Three of these in every pump, 1,500 a year, roll along a silicone tube of 8 mm outside and 1.6 mm wall and press it shut against a track of 26 mm radius, to between 0.75 and 0.85 of its two walls. Each turns on a fixed 4 mm steel pin that circles the pump's axis at 16.5 mm radius, between two metal cheeks 16 mm apart and outside a core 18 mm in diameter. The pump runs both ways at up to 110 rpm with no lubricant, its motor can load one pin with 91 N, and leaking buffer may reach it.

The diameter follows from the pinch. Two walls make 3.2 mm, and 0.75 to 0.85 of that is a gap of 2.4 to 2.7 mm. A 14 mm roller on a 16.5 mm radius leaves 26 - 16.5 - 7 = 2.5 mm, or 0.78, and clears the core by 0.5 mm.

Acetal runs dry on a steel pin and does not corrode, so the roller needs neither bush nor grease. Even at 91 N the pin's pressure is only 91 / (4 x 15.6) = 1.5 MPa. Turning from bar keeps bore and outside concentric, which matters because any run-out changes the pinch.

The bore is 4.1 mm, for 0.1 mm of running clearance. The length of 15.6 mm leaves 0.4 mm between the cheeks. Chamfers of 0.5 mm keep the ends from cutting the tube, and the 14.6 mm between them still covers the flattened tube, which is about 12 mm wide.

CAD program (FreeCAD, mm):

```python
"""Roller."""

import FreeCAD as App
import Part
from FreeCAD import Vector

EDGE = 0.5
ROLLER = 14
ROLLER_LONG = 15.6
ROLLER_PIN = 4
ROLLER_BORE = ROLLER_PIN + 0.1


def rims(part, *levels):
    """The round edges of a turned piece that lie lowest (0) or highest (-1)."""
    circles = [e for e in part.Edges if isinstance(e.Curve, Part.Circle)]
    heights = sorted({round(e.CenterOfMass.z, 4) for e in circles})
    return [e for level in levels for e in circles if abs(e.CenterOfMass.z - heights[level]) < 0.001]


outside = ROLLER
bore = ROLLER_BORE
length = ROLLER_LONG
edge = EDGE

part = Part.makeCylinder(outside / 2, length)
if edge:
    part = part.makeChamfer(edge, rims(part, 0, -1))
part = part.cut(Part.makeCylinder(bore / 2, length + 2, Vector(0, 0, -1)))

result = part
Part.show(result)
```
